Design the removable front of an outdoor meter box. Latched, it traps the plugged-in meter; unlatched, it comes off over the meter's glass. Heights run from the underside of the box's bottom, depths forward from the walls' front edges.

- Box: 198 mm wide; rain must run off outside its sides and bottom.
- Roof skirt: lower edge 377 up, inner face 2.6 forward, 198 wide inside. The cover goes 4 up behind it and needs 1 of lift.
- Meter: centre 199 up; rim 175 across, from 1 behind to 12 forward; glass up to 163.
- Tongue that carries the cover: 44 wide, from 0 to 1.5 up, 10.5 forward.
- Fitting: tilted 6 degrees about its top edge, then swung in.
- Latch: rivet neck 4 across, 8.5 up and 33 right of centre. The arm, 14 wide, must stop when open at 20 degrees right of upright.
- Quantity: 20,000 a year.

One stamping in 1.2 mm galvanised DX51D gives the panel, its flanges and a drawn collar for the meter. The collar's inner face is 13 forward, 1 clear of the rim. Its opening is 168 wide and 171 high, so it overlaps the rim by 3.5 at the sides and 2 above and below.

The extra height is for fitting. A tilt of 6 degrees raises the opening's lower edge by about 2.9, from 85.5 to 82.6 below the meter's centre, and the glass reaches 81.5. An opening 168 high would strike it.

Side flanges lap the walls by 11.8 with 1.2 of play each side, and a lower flange laps under the bottom. The top 5 mm narrows to 197, with 3 mm chamfers to lead it between the roof's skirts. A 46 x 3 slot hangs on the tongue and leaves 1.5 beneath it for lifting. A raised 4 mm peg stops the open latch.

The model, in OpenSCAD:

```openscad
// Cover. X runs up from the underside of the box's bottom, Y to the left
// as seen from the front, Z forward from the walls' front edges.

$fn = 96;

WIDTH = 198;
HEIGHT = 390;
T = 1.2;
SKIRT = 13;
METER_UP = 199;
BOTTOM_T = 1.5;
TONGUE_W = 44;
COVER_LAP = 4;
COVER_FOOT = 1.5;
COVER_FLANGE = 13;
COVER_TAB = [5, WIDTH - 1];
LEAD_IN = 3;
COVER_H = HEIGHT - SKIRT + COVER_LAP;
COVER_SLOT = [BOTTOM_T + COVER_FOOT, TONGUE_W + 2];
RIM_ROOM = 181;
DOME_D = 190;
DOME_H = 13;
OPENING = [171, 168];  // higher than wide, so that the cover drops out of the cap clear of the glass
LATCH_W = 14;
HOOK_R = 34;
PIVOT = [BOTTOM_T + LATCH_W / 2, 1 - HOOK_R];
LATCH_OPEN = 110;
LATCH_STOP = [4, 0.7];
LATCH_STOP_AT = 12;
RIVET_HOLE = 4.3;

BEND_STEPS = 16;
ROUND_FN = 360;  // facets of the dome and its opening
eps = 0.05;

function reversed(list) = [for (i = [len(list) - 1 : -1 : 0]) list[i]];
function symmetric(half) = concat([for (p = reversed(half)) [-p[0], p[1]]], half);

COVER_LINE = symmetric([[WIDTH / 2 + 1.5 * T, T / 2], [WIDTH / 2 + 1.5 * T, T - COVER_FLANGE]]);
RETURN_LINE = [[T, T / 2], [-1.5 * T, T / 2], [-1.5 * T, T - COVER_FLANGE]];

function unit(v) = v / norm(v);
function left(v) = [-v[1], v[0]];
function turned(v, a) = [v[0] * cos(a) - v[1] * sin(a), v[0] * sin(a) + v[1] * cos(a)];

// Arc round corner b, r at the middle of the sheet, drawn s to the left of the line
function bend(a, b, c, r, s) =
    let (
        u = unit(b - a),
        v = unit(c - b),
        turn = atan2(cross(u, v), u * v),
        way = sign(turn),
        centre = b - u * r * tan(abs(turn) / 2) + way * r * left(u)
    )
    [for (i = [0 : BEND_STEPS])
        centre - (way * r - s) * left(turned(u, turn * i / BEND_STEPS))];

// One face of the sheet, s to the left of the line
function side(line, r, s) =
    let (n = len(line) - 1)
    concat(
        [line[0] + s * left(unit(line[1] - line[0]))],
        [for (i = [1 : n - 1]) each bend(line[i - 1], line[i], line[i + 1], r, s)],
        [line[n] + s * left(unit(line[n] - line[n - 1]))]
    );

// Section of a sheet, t thick, with bends of inner radius r.
module bent(line, t, r) {
    polygon(concat(side(line, r + t / 2, t / 2), reversed(side(line, r + t / 2, -t / 2))));
}

module at_latch_stop() {
    translate(PIVOT)
        rotate(-LATCH_OPEN)
            translate([(LATCH_W + LATCH_STOP[0]) / 2, LATCH_STOP_AT])
                children();
}

// The flanged panel with its drawn collar, before it is trimmed and pierced.
module cover_form() {
    foot = DOME_D / 2 + 3.5;

    difference() {
        union() {
            // runs past the top edge, which is trimmed later
            translate([-COVER_FOOT, 0, 0])
                rotate([90, 0, 90])
                    linear_extrude(COVER_FOOT + COVER_H + 1)
                        bent(COVER_LINE, T, T);

            // the lower flange laps under the bottom
            translate([-COVER_FOOT, 0, 0])
                rotate([90, 0, 0])
                    linear_extrude(WIDTH, center = true)
                        bent(RETURN_LINE, T, T);
        }

        translate([METER_UP, 0, -T])
            cylinder(r = foot - eps, h = 3 * T, $fn = ROUND_FN);

        // a disc that stands a step out of the sheet
        at_latch_stop()
            translate([0, 0, -T])
                cylinder(d = LATCH_STOP[0], h = T + LATCH_STOP[1]);
    }

    translate([METER_UP, 0, T / 2])
        rotate_extrude($fn = ROUND_FN)
            bent([[0, DOME_H], [RIM_ROOM / 2, DOME_H], [DOME_D / 2, 0], [foot, 0]], T, 3 * T);

    at_latch_stop()
        translate([0, 0, T - eps])
            cylinder(d = LATCH_STOP[0], h = LATCH_STOP[1] + eps);
}

// The top edge, with chamfered corners
module tab() {
    x = COVER_TAB[0];
    y = COVER_TAB[1] / 2;
    polygon([
        [-x - eps, -y], [-LEAD_IN, -y], [0, -y + LEAD_IN],
        [0, y - LEAD_IN], [-LEAD_IN, y], [-x - eps, y]
    ]);
}

module cutouts() {
    // the top edge goes up behind the cap's skirt, led by its chamfers
    translate([COVER_H, 0])
        difference() {
            square([2 * COVER_TAB[0], 2 * WIDTH], center = true);
            tab();
        }

    translate([METER_UP, 0])
        hull()
            for (way = [-1, 1])
                translate([way * (OPENING[0] - OPENING[1]) / 2, 0])
                    circle(d = OPENING[1], $fn = ROUND_FN);

    translate([BOTTOM_T - COVER_SLOT[0] / 2, 0])
        offset(r = T / 2)
            square([COVER_SLOT[0] - T, COVER_SLOT[1] - T], center = true);
}

module cover() {
    difference() {
        cover_form();

        translate([PIVOT[0], PIVOT[1], -T])
            cylinder(d = RIVET_HOLE, h = 3 * T);

        linear_extrude(2 * (DOME_H + 2 * T), center = true)
            cutouts();
    }
}

cover();
```
